A mower's cutting deck hangs on four lift cranks, each by one steel pin. We need the bearing between pin and crank, 1,200 a year.

The datum is the pin's axis. The pin measures 13.9 mm. The crank is an 8 mm steel plate that ends in an eye 32 mm across, and its hole will be reamed to suit your part. Flat steel washers, 28 mm across, run beside the plate with 0.5 mm of play, so nothing may stand proud of either face.

The crank swings through 79 degrees, slowly, a few times a day. If the deck drops and lands on two cranks, one pin takes 2.1 kN. Grit and wet clippings get in, and the customer's workshop must be able to renew the part with a bench press.

Slow swinging under a shock load, with grit about, suits a plain bronze bush better than a rolling bearing, which would also need more room than an 8 mm plate gives.

I turn it from phosphor bronze bar, with a reamed 14 mm bore. Pressing it in takes up about half of the pin's 0.1 mm of play. Less its chamfers it bears over 7 mm, so 2.1 kN gives 2100 / (14 x 7) = 21 MPa, which this bronze carries easily.

A 2 mm wall is enough to press in without buckling, and leaves 7 mm of steel round the hole. The outside is 18.05 mm for an 18 mm hole, so it holds by the press fit alone. It has no flange, because the washers already guide the plate, and its length equals the plate's 8 mm. Chamfers at both ends start it straight in the press.

The part in OpenSCAD (millimetres):

```openscad
// Short bush.

$fn = 96;

LEAD = 0.5;  // lead-in chamfer
BUSH_PRESS = 0.05;
CRANK_T = 8;
PIN_D = 14;
BUSH_D = 18;

outside = BUSH_D + BUSH_PRESS;
bore = PIN_D;
length = CRANK_T;

// The half section of a tube, with its corners chamfered.
module half_section(outside, bore, length, lead = LEAD) {
    ro = outside / 2;
    ri = bore / 2;
    polygon([
        [ri + lead, 0],
        [ro - lead, 0],
        [ro, lead],
        [ro, length - lead],
        [ro - lead, length],
        [ri + lead, length],
        [ri, length - lead],
        [ri, lead]
    ]);
}

rotate_extrude()
    half_section(outside, bore, length);
```
